Inside a mains power strip, a circuit board's solder side faces the earthed steel floor, and the joints carry 120 V. A barrier is wanted on the floor, in case a joint's tail, a loose strand or a drop of solder bridges the gap. With the board's centre as datum, the board measures 60 x 90 mm. It stands on four round standoffs, 4.2 mm in diameter, at x = ±24, y = ±39, which are in the floor before the barrier goes in. The gap from floor to board is 6.5 mm. The case is closed, dry and without forced air. Yearly need: 20,000.

A flat sheet does this, so I cut it from self-adhesive polycarbonate film, 0.5 mm thick and flame retardant because it lies under live joints. It takes little of the gap: 6 mm of air remain below the board.

At 70 x 100 mm it reaches 5 mm past the board on every side, so a strand hanging over the board's edge still meets film. Four holes of 4.6 mm drop over the standoffs with 0.2 mm to spare all round. They locate the sheet while it is stuck down and leave almost no bare floor. The corners are rounded by 3 mm so that they don't peel. A steel-rule die cuts outline and holes in one stroke.

CAD program (CadQuery, mm):

```python
"""Insulator."""

import cadquery as cq

FILM_T = 0.5
BOARD_W = 60
BOARD_L = 90
BOARD_HOLES = [(x, y) for x in (-24, 24) for y in (-39, 39)]
INSULATOR_W, INSULATOR_L, INSULATOR_R, INSULATOR_HOLE = BOARD_W + 10, BOARD_L + 10, 3, 4.6

sheet = (
    cq.Workplane("XY")
    .rect(INSULATOR_W, INSULATOR_L)
    .extrude(FILM_T)
    .edges("|Z")
    .fillet(INSULATOR_R)
    .cut(
        cq.Workplane("XY")
        .pushPoints(BOARD_HOLES)
        .circle(INSULATOR_HOLE / 2)
        .extrude(FILM_T)
    )
)

result = sheet
```
